- Drives a bronze worm wheel in an arm joint and must hold the load when the motor is off.
- Wheel: module 1.5, 36 teeth, 14 mm wide, for a single-start worm; centre distance 36 mm.
- Datum: the motor plate's face; distances along the worm's axis. The wheel's axis crosses at 39 mm.
- Near bearing: 15 x 28 x 7, from 0 to 7 mm. Far bearing: 12 x 28 x 8, from 63 to 71. Both are angular contact.
- The far bearing already lies in a blind bore, with nothing behind its inner ring, when the worm goes in through a 28 mm hole past the mounted wheel.
- Motor shaft: 8 mm with a 3 x 3 x 12 key, reaching 14 mm past the datum.
- Load: 55 N m peak at the wheel, so 2.0 kN of thrust.
- Runs in oil, sealed from the sea.
- Eighteen a year.

Holding without power asks for a small lead angle. A pitch diameter of 17.8 mm with module 1.5 gives 4.8 degrees. The flanks then hold from a friction coefficient of 0.08, and oiled steel on bronze has 0.1 or more at rest, so a wheel at rest can't drive the worm back. Vibration can lower the friction and let the joint creep, so the first one must be shaken under its peak load before the arm is trusted to hold without power. The price is efficiency.

The flanks slide under load whenever the joint moves, so the thread is cut on the lathe in 16MnCr5, case-hardened and polished. Oil replaces stainless steel as protection.

The thread runs from 25 to 53 mm, evenly about the wheel. At 20.8 mm outside it passes the 28 mm hole and is screwed in past the wheel. The necks beside it are thinner than its root, so the tool runs out freely. A thread with square ends would thin to a feather edge at both, which would harden through and could chip into the wheel and the bearings. So each end has a chamfer 3.5 mm long, at about 45 degrees, that runs down to the neck, below the root; that leaves 21 mm of full thread, and the wheel needs 18.

The near bearing is pressed on beforehand, against a 19 mm shoulder. The far one can't be pressed, since nothing backs its ring. Its journal is ground to 11.98 mm, slides in and is bonded, and a shoulder takes the thrust.

A blind socket of 8.03 mm receives the motor shaft with room to float endwise. Its keyway ends in a cross hole for the slotting tool.

The model, in build123d:

```python
"""Worm."""

from collections import namedtuple
from math import asin, cos, degrees, pi, radians, sin, tan
from build123d import *

BASE = (Align.CENTER, Align.CENTER, Align.MIN)
PITCH = {3: 0.5, 4: 0.7, 5: 0.8, 6: 1, 8: 1.25, 10: 1.5, 12: 1.5, 20: 1.5}  # M12 and M20 are fine, as on cable glands
BEARINGS = {696: (6, 15, 5), 6804: (20, 32, 7), 6902: (15, 28, 7), 7001: (12, 28, 8), 7902: (15, 28, 7)}
FIT = 0.06
SEAT = 0.006
Drilled = namedtuple("Drilled", "kind d depth at way")  # kind: drill, flat, ream, tap or tap through
Round = namedtuple("Round", "radius")  # in a profile: an arc to the next point
Worm = namedtuple("Worm", "module pitch_d start end gap_at")
Motor = namedtuple("Motor", "d length boss boss_h pcd screw shaft reach key")
Feather = namedtuple("Feather", "width length in_shaft in_hub")  # DIN 6885


def holes(kind, d, depth, spots):
    return [Drilled(kind, d, depth, Vector(at), Vector(way)) for at, way in spots]


def polar(radius, angle):
    return radius * cos(radians(angle)), radius * sin(radians(angle))


def radial(d, z, angles):
    return [((*polar(d / 2, a), z), (*polar(-1, a), 0)) for a in angles]


def run_out(motor, d, z):
    """The cross hole in which the slotting tool ends the keyway of a blind socket."""
    return holes("drill", motor.key.width + 0.5, d / 2 - 1, radial(d, z, [0]))


def lead_angle(worm):
    return degrees(asin(worm.module / worm.pitch_d))


def lead(worm):
    return pi * worm.module / cos(radians(lead_angle(worm)))


BACKLASH = 0.06  # in modules, on each wheel
MOTOR_KEY = Feather(3, 12, 1.8, 1.4)  # the section above DIN's for 8, as gear motors of this torque have it
POD_MOTOR = Motor(60, 150, 22, 2.5, 40, 4, 8, 20, MOTOR_KEY)
SOCKET = [(0, 16), (8.03, 16), (8.03, 0.5, 0.3), (15 + SEAT, 0.5, 0.5), (15 + SEAT, 7), (19, 7), (19, 15)]  # takes the motor's keyed shaft, which floats in it endwise; origin on the motor plate
SOCKET_HOLES = run_out(POD_MOTOR, 19, 12.4)
CASE_R = 39
WORM_FLOOR = -32
JOINT_WORM = Worm(1.5, 17.8, 25, 53, CASE_R)
JOINT_MOTOR = Motor(36, 110.5, 22, 2.5, 28, 3, 8, 20, MOTOR_KEY)
WORM_D, WORM_FAR = JOINT_WORM.pitch_d + 2 * JOINT_WORM.module, CASE_R - WORM_FLOOR - 8
WORM_JOURNAL = BEARINGS[7001][0] - 0.02  # the far bearing lies in a blind bore, where no anvil backs its inner ring: the journal slides in and is bonded
WORM_CHAMFER = 3.5  # to below the root at both ends, so that the thread runs out with no feather edge
WORM_BLANK = [*SOCKET, (13.5, 15), (13.5, JOINT_WORM.start), (WORM_D, JOINT_WORM.start + WORM_CHAMFER), (WORM_D, JOINT_WORM.end - WORM_CHAMFER), (13.8, JOINT_WORM.end), (13.8, WORM_FAR), (WORM_JOURNAL, WORM_FAR), (WORM_JOURNAL, WORM_FAR + 8, 0.5), (0, WORM_FAR + 8)]


def corners(profile):
    """A turned profile as (radius, z, radius of the arc that arrives there), with its chamfers worked in."""
    points, arc = [], 0
    for item in profile:
        if isinstance(item, Round):
            arc = item.radius
        else:
            points.append((Vector(item[0] / 2, item[1]), item[2] if len(item) > 2 else 0, arc))
            arc = 0
    out = []
    for k, (p, size, arc) in enumerate(points):
        ends = [p + (points[n % len(points)][0] - p).normalized() * size for n in (k - 1, k + 1)] if size else [p]
        out += [(q.X, q.Y, arc) for q in ends]
    return out


def half_section(profile):
    points = corners(profile)
    with BuildSketch(Plane.XZ) as section:
        with BuildLine():
            for a, b in zip(points, points[1:] + points[:1]):
                if b[2]:
                    RadiusArc(a[:2], b[:2], -b[2])
                else:
                    Line(a[:2], b[:2])
        make_face()
    return section.sketch


def drill(table):
    """Cuts a table of holes in the part being built; under a blind thread the core hole runs two pitches on."""
    for h in table:
        with Locations(Plane(h.at, z_dir=h.way)):
            Cylinder(h.d / 2, h.depth, align=BASE, mode=Mode.SUBTRACT)
            if h.kind == "tap":
                Cylinder((h.d - PITCH[h.d]) / 2, h.depth + 2 * PITCH[h.d], align=BASE, mode=Mode.SUBTRACT)


def keyway(motor):
    """The slot in a socket that takes a motor's key, a D10 sliding fit."""
    with BuildSketch() as slot:
        Rectangle(motor.shaft / 2 + motor.key.in_hub, motor.key.width + FIT / 2, align=(Align.MIN, Align.CENTER))
    return slot.sketch


def worm_gap(worm, r):
    """Half the width of the worm's groove at a radius."""
    return lead(worm) / 4 + BACKLASH * worm.module / 2 + (r - worm.pitch_d / 2) * tan(radians(20))


def worm_turns(worm):
    """The groove of a right-handed worm, one solid a turn."""
    root, out, step = worm.pitch_d / 2 - 1.25 * worm.module, worm.pitch_d / 2 + 1.2 * worm.module, lead(worm)
    first = worm.start - step / 2
    section = Face(Wire.make_polygon([(r, 0, s * worm_gap(worm, r)) for r, s in ((root, -1), (out, -1), (out, 1), (root, 1))]))
    turn = Solid.sweep(section, Wire([Edge.make_helix(step, step, worm.pitch_d / 2)]), is_frenet=True)
    return [Pos(0, 0, first + k * step) * Rot(0, 0, 360 * (first - worm.gap_at) / step) * turn for k in range(int((worm.end - worm.start) / step) + 2)]


profile = WORM_BLANK
worm = JOINT_WORM
motor = JOINT_MOTOR
table = SOCKET_HOLES

with BuildPart() as shaft:
    revolve(half_section(profile), Axis.Z)
    for turn in worm_turns(worm):
        add(turn, mode=Mode.SUBTRACT)
    drill(table)
    extrude(keyway(motor), table[0].at.Z, mode=Mode.SUBTRACT)

result = shaft.part
```
